The washable cloth of a mopping robot: it hangs under the water tank and is dragged over the floor. Datum: floor under the robot's centre, y forward.

- Tank underside at z 3.3, outer radius 168.5. Its front edge lies at y -90.9 between x ±114.9, and at y -41.2 outside that. Ahead of the middle edge there is free room to y -75 on the floor. On the dock, two humps at x ±48 to ±105 rise past z -0.5 at y -87 and reach z 4.3 at y -82.
- Eight water outlets: x ±17, ±51 and ±85 at y -93.7, and x ±117.7 at y -65.
- Three hook tapes, 60 x 20 and 0.8 thick, hold it: one along x at (0, -125), two at (±128, -86), turned by 55° so that their outer ends point forward.
- A roller block, 30 across at (0, -164.5), must stay uncovered.

It should be squeezed by 0.5 mm on the floor and mop at least 280 mm wide. Every robot ships with one: 200,000 a year.

Tape undersides lie at z 2.5. Adding 0.5 mm of squeeze gives a thickness of 3 mm. Felt of that thickness soaks up the drips, spreads them, and holds on hook tape without sewn loops.

The three tapes span only 162 mm of the width. Beside them the tank leaves 3.3 mm, so plain 3 mm felt would lie there by its own weight and miss the 280 mm by 118 mm. Two patches of 0.8 mm felt on the upper side, as thick as the tapes, therefore fill that room: 3 + 0.8 - 3.3 = 0.5 mm of squeeze. They reach from x ±27 to ±105, while the middle tape ends at ±30 and the outer ones span ±103 to ±153. So the pad is pressed over 307 mm of the width without a gap. The patches run aslant, which keeps them 2 mm clear of the tapes.

The pad and its patches are flat, so they are cut from the roll with steel-rule dies, one stroke each. The patches are sewn on along their edges, which holds in the wash.

The outline follows the tank 1.5 mm inside its rear edge, radius 167. Two wings run forward beside the middle to y -42, which makes the pad 323 mm wide.

In the middle a strip 166 mm wide reaches forward to y -85. The four inner outlets then drip almost 9 mm behind the edge. The four outer ones have only 2 mm of felt beyond them, so the pad has to be put on straight. On the dock the strip's front edge rides almost 2 mm up the humps; it lies ahead of the tank, so it can bend upward.

A notch open to the rear, 16 mm in radius at its inner end, clears the roller block by 1 mm. It widens rearward, so the felt can't fold under the roller.

CAD program (FreeCAD, mm):

```python
"""Mop pad, not yet squeezed: z = 0 is its underside, 0.5 below the floor of the brief's datum."""

import math
import FreeCAD as App
import Part
from FreeCAD import Vector

TONGUE_X, TONGUE_Y, WING_Y = 114, -90, -40.5  # the robot's fixed underside ahead of the tank: half the width of its middle part, and its rear edges there and beside it
MOP_R = 167
MOP_T = 3
PATCH, PATCH_T = [(27, -112), (105, -128), (105, -112), (27, -96)], 0.8  # the right patch, between two hook tapes and as thick as they are
REAR_ROLLER = (-161.5, 3.6)


def prism(wire, z0, z1):
    """The wire lies at z0."""
    return Part.Face(wire).extrude(Vector(0, 0, z1 - z0))


def tank_notch(grow):
    """The room ahead of the tank's front edge; grow widens it."""
    x, y, w = TONGUE_X + 0.7 + grow, TONGUE_Y - 0.7 - grow, WING_Y - 0.5 - grow
    tongue = Part.makeBox(2 * x, 190 - y, MOP_T, Vector(-x, y, 0))
    corners = [e for e in tongue.Edges
               if abs(e.CenterOfMass.y - y) < 1e-3 and abs(e.CenterOfMass.z - MOP_T / 2) < 1e-3]
    tongue = tongue.makeFillet(18.7 + grow, corners)
    wings = Part.makeBox(380, 190 - w, MOP_T, Vector(-190, w, 0))
    return tongue.fuse(wings)


def roller_notch():
    """The outline drawn taut round two circles, open to the rear of the pad."""
    y0, r0 = REAR_ROLLER[0] - 3, 16
    y1, r1 = -200, 30
    s = (r1 - r0) / (y0 - y1)
    c = math.sqrt(1 - s * s)
    right, left = Vector(r0 * c, y0 + r0 * s, 0), Vector(-r0 * c, y0 + r0 * s, 0)
    rear_right, rear_left = Vector(r1 * c, y1 + r1 * s, 0), Vector(-r1 * c, y1 + r1 * s, 0)
    wire = Part.Wire([
        Part.Arc(right, Vector(0, y0 + r0, 0), left).toShape(),
        Part.LineSegment(left, rear_left).toShape(),
        Part.LineSegment(rear_left, rear_right).toShape(),
        Part.LineSegment(rear_right, right).toShape(),
    ])
    return prism(wire, 0, MOP_T)


mop = Part.makeCylinder(MOP_R, MOP_T).cut(tank_notch(1)).cut(roller_notch())
mop = mop.fuse(Part.makeBox(166, 10, MOP_T, Vector(-83, -95, 0))).removeSplitter()

# sewn on; they press the felt where the tank has no tape
patch = prism(Part.makePolygon([Vector(x, y, MOP_T) for x, y in PATCH + PATCH[:1]]), MOP_T, MOP_T + PATCH_T)
patches = [patch, patch.mirror(Vector(0, 0, 0), Vector(1, 0, 0))]

result = mop.multiFuse(patches).removeSplitter()
Part.show(result)
```
